Between a drone's frame and the fold joint of each rear arm runs a short fixed tube. Measure from its outer end.

The outer 47 mm sits in a slit clamp of 30.05 mm bore. The inner 52 mm, from 128 to 180 mm, is bonded into a 30.3 mm bore. In the clamp, a 4 mm screw tip enters the tube 30 mm from the end, from below on one side of the craft and from above on the other; both sides use the same part. In the bonded end, 4 mm dowels enter from below at 148 and 170 mm.

Leads and a hose lie inside in an open coil that sweeps a circle about 26 mm across. The rotor lifts with up to 150 N, 391 mm beyond the outer end. It works in spray and rain. 2,000 are needed a year.

The bores at both ends fix the outside at 30 mm, and the coil limits the inside. A 1 mm wall leaves 28 mm, which clears the coil by about 1 mm a side. A 1.5 mm wall would halve that and make the tube almost half as heavy again.

So the question is whether 1 mm is strong enough. The worst place is where the tube enters the bonded socket, 128 mm from the end: 150 N × (391 + 128) mm = 78 N m. The section modulus is 639 mm³, which gives 122 MPa. 6061-T6 yields at about 276 MPa.

The part is a 180 mm length sawn from precision-drawn tube, 30 h9 (29.95 to 30.00 mm), drilled and anodised. Ordinary drawn tube can run 0.1 mm over size and would then not enter the 30.05 mm clamp. All holes are 4.1 mm. Two lie in the lower wall for the dowels. At 30 mm I drill both the top and the bottom wall, so one part serves either side. Every hole lies inside a socket, away from the worst section.

The part in CadQuery (millimetres):

```python
"""Rear stub."""

import cadquery as cq

REAR_FOLD_AT = 372  # rotor axis to fold pin
REAR_ROOT_AT = 545  # rotor axis to the middle of the root clamp
ROOT_L = 52
ROOT_DOWELS = (-16, 6)
TUBE_D, TUBE_WALL = 30, 1
STUB_SEAT = -19
CLOCK_HOLE = 4.1
HINGE_CLOCK_X = -49
SIDES = (-1, 1)


def arm_tube(length):
    return cq.Workplane("YZ").circle(TUBE_D / 2).circle(TUBE_D / 2 - TUBE_WALL).extrude(-length)


def stub_holes(length):
    """Along the stub, and in which wall: for the root's dowels and, for either hand, the hinge's screw."""
    return [*((ROOT_L / 2 - length + x, -1) for x in ROOT_DOWELS), *((HINGE_CLOCK_X - STUB_SEAT, s) for s in SIDES)]


stub_length = REAR_ROOT_AT + ROOT_L / 2 - REAR_FOLD_AT + STUB_SEAT

result = arm_tube(stub_length)
for x, s in stub_holes(stub_length):
    result = result.cut(cq.Workplane("XY").center(x, 0).circle(CLOCK_HOLE / 2).extrude(s * TUBE_D))
```
